Each landing leg of a 9 kg drone is a carbon tube that leans outward under a flat hub plate. This part fixes the leg's top end.

Datum: the point where the leg's axis meets the plate's underside.

- The leg leans out 18.5° from vertical. The tube is 20 mm outside, 18 inside, and ends 6.5 mm below the datum along its axis.
- Two M3 screws go up through the 2 mm plate into threaded posts, 15 mm fore and aft of the datum.
- In a hard landing the ground pushes up with 66 N, 123 mm outboard of the datum.
- The leg must come out for replacement with a hexagon key.
- Wet grass, outdoors.
- 1,200 a year, identical on all four corners.

The landing load tries to tip the socket about its outer edge, 12 mm from the screws: 66 x (123 − 12) / 12 = 610 N, or about 305 N per M3 screw. That is light for the screws, so two are enough.

I mill it from 6061-T6 and anodise it against the carbon. The top is cut 18.5° off square to the bore, so the lean is built in and the plate stays flat. The flange is 3 mm thick under the screws, with level seats for their heads.

The bore is 20.05 mm and takes 21.5 mm of tube in a 1.5 mm wall. A 17 mm hole goes on through the top: it saves mass and leaves a shoulder against the tube's full wall. On the outboard side a 1.5 mm slit and two M2.5 pinch screws grip the tube, which needs no hole at this end.

The model, in CadQuery:

```python
"""Leg socket. The origin is the datum; z points up the leg's axis, 18.5 degrees off vertical, and x outboard."""

import cadquery as cq

M3, M25 = 3, 2.5
CLEAR = {M3: 3.2, M25: 2.7}
LEAD = 0.4  # chamfer at the bore's mouth
COLLAR_WALL = 1.5
BORE_PLAY = 0.05
SLIT, LUG_HALF, LUG_ROOT, LUG_EDGE, LUG_ROUND = 1.5, 5, 1.6, 2.9, 2.5
BOX_ROUND = 3.2
STRUT_D = 20
LEAN = 18.5
LEG_R = STRUT_D / 2 + COLLAR_WALL
LEG_MOUTH, LEG_FLOOR, LEG_SLIT, LEG_CORE = -28, -6.5, -10, 17
LEG_LUG_Z, LEG_PINCH_Z, LEG_PINCH_R = -15, (-24.75, -18.25), 14
FLANGE_X, FLANGE_Y, FLANGE_Z, FLANGE_W, FLANGE_T, FLANGE_SPOT = -1, 15, -4.5, 10, 3, 6.2
LEVEL = cq.Plane(cq.Location((0, 0, 0), (0, 1, 0), LEAN))  # the level plane, in a strut's own axes


def bore(d, depth, play=BORE_PLAY):
    """The room of a tube's seat that goes up from the leg's mouth, with its lead-in."""
    r = (d + play) / 2
    return (
        cq.Workplane("XZ", origin=(0, 0, LEG_MOUTH))
        .polyline([(0, 0), (0, depth), (-r, depth), (-r, LEAD), (-r - LEAD, 0)])
        .close()
        .revolve(360, (0, 0), (0, 1))
    )


def lugged_collar(radius, screw_r, length):
    """A collar with a pinch lug on +x, rounded about its screws."""
    reach = screw_r + LUG_EDGE
    mouth = cq.Workplane("XY", origin=(0, 0, LEG_MOUTH))
    lug = mouth.box(reach, 2 * LUG_HALF, length, centered=(False, True, False))
    outline = (
        mouth.box(2 * reach, 3 * radius, length, centered=(True, True, False))
        .edges("|Y")
        .fillet(LUG_ROUND)
    )
    return (
        mouth.circle(radius)
        .extrude(length)
        .union(lug)
        .edges("|Z and (not >X)")
        .fillet(LUG_ROOT)
        .edges("|Z and >X")
        .fillet(1)
        .intersect(outline)
    )


LEG_PINCHES = [(LEG_PINCH_R, z) for z in LEG_PINCH_Z]
FLANGE_SCREWS = [(0, -FLANGE_Y), (0, FLANGE_Y)]

collar = cq.Workplane("XY", origin=(0, 0, LEG_MOUTH)).circle(LEG_R).extrude(FLANGE_Z - LEG_MOUTH)

ears = (
    cq.Workplane("XY", origin=(FLANGE_X, 0, FLANGE_Z))
    .slot2D(2 * FLANGE_Y + FLANGE_W, FLANGE_W, 90)
    .extrude(LEG_R)
)
flange = (
    cq.Workplane("XY", origin=(0, 0, FLANGE_Z))
    .circle(LEG_R)
    .extrude(LEG_R)
    .union(ears)
    .edges("|Z")
    .filter(lambda e: 1 < abs(e.Center().y) < FLANGE_Y - 1)  # where the ears meet the collar
    .fillet(BOX_ROUND)
)
above = cq.Workplane(LEVEL).rect(4 * LEG_R, 4 * LEG_R).extrude(2 * LEG_R)

core = cq.Workplane("XY", origin=(0, 0, LEG_MOUTH)).circle(LEG_CORE / 2).extrude(LEG_R - LEG_MOUTH)
slit = (
    cq.Workplane("YZ", origin=(LEG_CORE / 2 + 1, 0, LEG_MOUTH))
    .slot2D(2 * (LEG_SLIT - LEG_MOUTH) + SLIT, SLIT, 90)
    .extrude(LEG_R)
)

# M2.5 pinch screws: clear as far as the slit, tapped beyond
pinches = cq.Workplane("XZ", origin=(0, LUG_HALF, 0)).pushPoints(LEG_PINCHES)
pinch_clear = pinches.circle(CLEAR[M25] / 2).extrude(LUG_HALF)
pinch_tap = pinches.circle(M25 / 2).extrude(4 * LUG_HALF)

screws = cq.Workplane(LEVEL).pushPoints(FLANGE_SCREWS).circle(CLEAR[M3] / 2).extrude(LEG_R, both=True)
spots = (
    cq.Workplane(LEVEL)
    .workplane(offset=-FLANGE_T)
    .pushPoints(FLANGE_SCREWS)
    .circle(FLANGE_SPOT / 2)
    .extrude(-LEG_R)
)

socket = (
    lugged_collar(LEG_R, LEG_PINCH_R, LEG_LUG_Z - LEG_MOUTH)
    .union(collar)
    .union(flange)
    .cut(above)
    .cut(bore(STRUT_D, LEG_FLOOR - LEG_MOUTH))
    .cut(core)
    .cut(slit)
    .cut(pinch_clear)
    .cut(pinch_tap)
    .cut(screws)
    .cut(spots)
)

result = socket
```
